This lever takes a pallet's push through a roller and passes it to a damper. Positions are from the pivot, lever upright; "front" faces the pallet.

- Head: slot 13 mm wide, floor 5 mm below.
- Pivot bush: 6.5 mm outside, 12.6 mm long. Round it lies a spring coil, 8.7 mm across and 5 mm wide, with one leg pushing up in front.
- Roller: 12 mm across, 6 wide, 4 mm pin, 3 mm in front and 25 above.
- Damper plunger: 5 mm, flat with a 0.3 mm chamfer, axis 13 mm behind. Its tip is level with the pivot when upright, 6.5 mm higher when waiting. A fixed block round it, level with the pivot, is the stop.
- Lock: a 4 mm ball pressing on one side, the left as seen from the front, 5 mm in front, 8.5 above.
- Sensor on that side: 3.5 mm behind, 8.5 above; it must see only the upright lever.

It swings 28 degrees forward to waiting, then 36 to folded, where nothing may stand over 17 mm high. Load: 130 N. 3,000 yearly.

Fork, web and spring pocket would be slow to mill from solid, so at 3,000 a year I have it investment cast. Only the heel, sides, holes and ball seat are machined. 42CrMo4 allows the heel and ball track to be induction hardened.

It is 12.8 mm wide, 0.1 mm clear each side, with a 6.5 mm gap for roller and coil. The heel is a nose of 2.5 mm radius, 14.5 mm behind the pivot. On the flat plunger its contact stays within 1.5 mm of the axis throughout the swing. Until the toe lands, the nose can take the whole push: 130 x 25 / 14.5 is 224 N, which on a 3.2 mm line, all that the chamfered flat offers 1.5 mm off its axis, gives about 1,010 MPa, hence the hardening.

Behind the nose a flat toe lands on the block: 130 x 25 / 16.5 is 197 N. Folded, the front corners land on the slot's floor and the toe rises to 16.6 mm. A 90 degree cone, 4.1 mm wide, takes the ball. Towards the heel each side steps in by 2 mm, so most of the sensor's face has the steel 2 mm farther off when the lever waits.

The part in FreeCAD (millimetres):

```python
"""Lever."""

import math

import FreeCAD as App
import Part
from FreeCAD import Vector

EDGE = 0.3
BASE_H = 9
PIVOT_X = 13
PIVOT_Z = 14
SWING, FOLD = 28, 36  # degrees from waiting to upright, and from waiting to folded
LEVER_W, FORK_W, BOSS_R = 12.8, 6.5, 4.5
ROLLER_X = 3
ROLLER_Z = 25
ROLLER_PIN_D = 4
WEB_TOP, WEB_FACE, WEB_LIP, WEB_BACK, WEB_R, FORK_R = 15.6, 6.5, 12.5, -1.5, 1, 0.6
POCKET_X, POCKET_ROOF = -5.2, 4  # the spring's room
HEEL_L, HEEL_W, HEEL_STOCK, TOE_H = 17.5, 8.8, 0.5, 2.5
HEEL_ARM, HEEL_R, HOLLOW_R, HEEL_SWEEP = 14.5, 2.5, 3, 45  # a round nose on the plunger's flat end pushes along its axis at every angle
FLANK_ANGLE, FLANK_R = 129.5, 7  # the sides step in to the heel here, past the ball's track; the sensor sees steel only when the lever is up
PIVOT_BUSH_D = 6.5
LEVER_FRONT = ROLLER_X + BOSS_R
STOP_CORNER_Z = (LEVER_FRONT * math.sin(math.radians(SWING + FOLD)) - (PIVOT_Z - BASE_H)) / math.cos(math.radians(SWING + FOLD))
LOCK_X = 18
BALL_Z = 22.5
BALL_SEAT_D = 4.1  # a 90 degree cone, wider than the locked ball: the lock shuts 2 degrees before the lever's stop


def polar(r, angle):
    return Vector(r * math.cos(math.radians(angle)), 0, r * math.sin(math.radians(angle)))


def tangent_angle(point, r, side):
    """Where on a circle about the origin the tangent from a point touches, in degrees."""
    return math.degrees(math.atan2(point.z, point.x) + side * math.acos(r / math.hypot(point.x, point.z)))


def polyline(*points):
    return Part.makePolygon(list(points)).Edges


def arc(start, middle, end):
    return [Part.Arc(start, middle, end).toShape()]


def slab(edges, y_from, y_to):
    """A side profile, drawn at y = 0, as a solid between two y."""
    face = Part.Face(Part.Wire(edges))
    return face.translated(Vector(0, y_from, 0)).extrude(Vector(0, y_to - y_from, 0))


def lead_in(piece, d, outward, mouths):
    """Chamfers the mouths of holes in the piece."""
    for mouth in mouths:
        piece = piece.cut(Part.makeCone(d / 2 + EDGE, d / 2 - EDGE, 2 * EDGE, mouth, outward * -1))
    return piece


BALL_SEAT = (LOCK_X - PIVOT_X, BALL_Z - PIVOT_Z)
NOSE_CENTRE = Vector(-HEEL_ARM, 0, HEEL_R)
HOLLOW_CENTRE = NOSE_CENTRE + polar(HEEL_R + HOLLOW_R, HEEL_SWEEP - 90)
HOLLOW_TOP = HOLLOW_CENTRE + Vector(0, 0, HOLLOW_R)


def fork_gap():
    """The room between the cheeks: for the spring below the web and for the roller above it."""
    far = 2 * ROLLER_Z
    corners = [(POCKET_X, -far), (far, -far), (far, far), (-far, far), (-far, WEB_TOP), (WEB_FACE, WEB_TOP), (WEB_FACE, WEB_LIP), (POCKET_X, POCKET_ROOF)]
    points = [Vector(x, 0, z) for x, z in corners]
    gap = slab(polyline(*points, points[0]), -FORK_W / 2, FORK_W / 2)

    def inner(edge):
        centre = edge.CenterOfMass
        return abs(centre.x) < far - 1 and abs(centre.z) < far - 1

    # edges across the gap have their centres at y = 0, the rims lie on its two sides
    across = [e for e in gap.Edges if abs(e.CenterOfMass.y) < 1 and inner(e)]
    gap = gap.makeFillet(WEB_R, [e for e in across if e.CenterOfMass.z > -far + 1])
    rims = [e for e in gap.Edges if abs(e.CenterOfMass.y) > 1 and inner(e)]
    return gap.makeFillet(FORK_R, rims)


def make_lever_blank(side_stock=0.0):
    """The lever before machining: a little stock stands on the heel; side_stock adds the casting's stock on each side, and is 0 here."""
    roller, corner, back = Vector(ROLLER_X, 0, ROLLER_Z), Vector(LEVER_FRONT, 0, STOP_CORNER_Z), Vector(WEB_BACK, 0, WEB_TOP)
    heel_root = Vector(-math.sqrt(BOSS_R**2 - HOLLOW_TOP.z**2), 0, HOLLOW_TOP.z)
    under = polar(BOSS_R, tangent_angle(corner, BOSS_R, -1))
    behind = roller + polar(BOSS_R, tangent_angle(back - roller, BOSS_R, -1))
    toe = Vector(-HEEL_L, 0, TOE_H)
    front = Vector(LEVER_FRONT, 0, ROLLER_Z)

    side = polyline(
        behind,
        back,
        toe,
        Vector(-HEEL_L, 0, -HEEL_STOCK),
        Vector(2 * HEEL_STOCK - HEEL_ARM, 0, -HEEL_STOCK),
        HOLLOW_TOP + Vector(HEEL_STOCK, 0, 0),
        heel_root,
    )
    side += arc(heel_root, Vector(0, 0, -BOSS_R), under)
    side += polyline(under, corner, front)
    side += arc(front, roller + Vector(0, 0, BOSS_R), behind)
    half_width = LEVER_W / 2 + side_stock
    blank = slab(side, -half_width, half_width)
    blank = blank.makeFillet(2, [e for e in blank.Edges if (e.CenterOfMass - toe).Length < 1e-3])
    blank = blank.cut(fork_gap())

    start, end = polar(FLANK_R, FLANK_ANGLE), polar(FLANK_R, 200)
    outline = polyline(start, polar(2 * HEEL_L, FLANK_ANGLE), polar(2 * HEEL_L, 200), end)
    outline += arc(end, polar(FLANK_R, (FLANK_ANGLE + 200) / 2), start)
    flank = slab(outline, HEEL_W / 2, HEEL_W / 2 + LEVER_W)
    flank = flank.makeFillet(WEB_R, [max(flank.Edges, key=lambda e: e.CenterOfMass.x)])
    blank = blank.cut(flank)
    blank = blank.cut(flank.mirror(Vector(0, 0, 0), Vector(0, 1, 0)))
    return blank.removeSplitter()


lever = make_lever_blank()

# the heel as milled: a flat toe, the round nose and a hollow that clears the plunger
nose_start = NOSE_CENTRE + polar(HEEL_R, -90)
nose_end = NOSE_CENTRE + polar(HEEL_R, HEEL_SWEEP - 90)
heel = arc(nose_start, NOSE_CENTRE + polar(HEEL_R, HEEL_SWEEP / 2 - 90), nose_end)
heel += arc(nose_end, HOLLOW_CENTRE + polar(HOLLOW_R, 90 + HEEL_SWEEP / 2), HOLLOW_TOP)
heel += polyline(
    HOLLOW_TOP,
    Vector(-FLANK_R - WEB_R, 0, HOLLOW_TOP.z),
    Vector(-FLANK_R - WEB_R, 0, -TOE_H),
    Vector(-2 * HEEL_L, 0, -TOE_H),
    Vector(-2 * HEEL_L, 0, 0),
    nose_start,
)
lever = lever.cut(slab(heel, -LEVER_W, LEVER_W))

for d, x, z in ((PIVOT_BUSH_D, 0, 0), (ROLLER_PIN_D, ROLLER_X, ROLLER_Z)):
    lever = lever.cut(Part.makeCylinder(d / 2, 2 * LEVER_W, Vector(x, -LEVER_W, z), Vector(0, 1, 0)))
lever = lever.cut(Part.makeCone(BALL_SEAT_D / 2, 0, BALL_SEAT_D / 2, Vector(BALL_SEAT[0], -LEVER_W / 2, BALL_SEAT[1]), Vector(0, 1, 0)))
for side in (1, -1):
    lever = lead_in(lever, PIVOT_BUSH_D, Vector(0, side, 0), [Vector(0, side * LEVER_W / 2, 0)])
lever = lead_in(lever, ROLLER_PIN_D, Vector(0, -1, 0), [Vector(ROLLER_X, -LEVER_W / 2, ROLLER_Z)])

result = lever.removeSplitter()
Part.show(result)
```
